Design the block that holds one guide tip at the lower end of a wire chute. A machine has four; we build 80 a year.

The block stands on a carrier bar 40 mm wide, whose top is your datum plane. Along the bar's middle runs a row of M6 threads at 25 mm pitch, and the block must be movable along it. The tip is a 6.35 mm plate standing across the bar. Its mid-plane lies 12.5 mm before the first thread you use. It has two slots for M6, 36 mm apart along the chute and 12.5 mm above the bar, and is slid in them to suit the wire.

Wires of up to 0.8 kg slide past 36 mm above the bar. Allow a 20 N knock on the tip, 140 mm from the block's middle. Spatter and scale fall here.

A knock of 20 N at 140 mm is 2.8 N m. With the knock itself, two screws 36 mm apart carry under 90 N each, so access and thread length set the size.

The block is a 45 mm length of S235 flat, 60 x 25, sawn, drilled in a jig, tumbled and blackened. Its end face bears on the tip. Two M6 holes 18 deep enter that face at half height, 12.5 mm up, which is where the slots are. The 60 mm width leaves 12 mm from each of them to the edge.

Two 6.6 mm holes go down through the block, 25 mm apart, so it can be moved one thread at a time along the bar. They pass between the side holes without meeting them. With 25 mm of height and a 6 mm screw head, 5 mm stays free under the passing wires.

CAD program (CadQuery, mm):

```python
"""Tip holder."""

import cadquery as cq

PLATE_6 = 6.35
CLEAR = {3: 3.4, 5: 5.5, 6: 6.6, 8: 9, 10: 11, 12: 13.5, 16: 17.5}  # ISO 273, medium
SETTING_STEP = 25  # pitch of the threads along the carrier bar
TIP_HOLDER = (60, 25)  # wide by high
TIP_HOLDER_L = 45
TIP_SCREWS = 36


def about(middle, size):
    return middle - size / 2, middle + size / 2


def tip_holder_screws():
    return [(0, y) for y in about(SETTING_STEP, SETTING_STEP)]


width, height = TIP_HOLDER

holder = (
    cq.Workplane("XY", origin=(0, PLATE_6 / 2, 0))
    .box(width, TIP_HOLDER_L, height, centered=(True, False, False))
    .copyWorkplane(cq.Workplane("XY", origin=(0, 0, height)))
    .pushPoints(tip_holder_screws())
    .hole(CLEAR[6])
    .copyWorkplane(cq.Workplane("XZ", origin=(0, PLATE_6 / 2, height / 2)))
    .pushPoints([(x, 0) for x in about(0, TIP_SCREWS)])
    .hole(6, 18)
)

result = holder
```
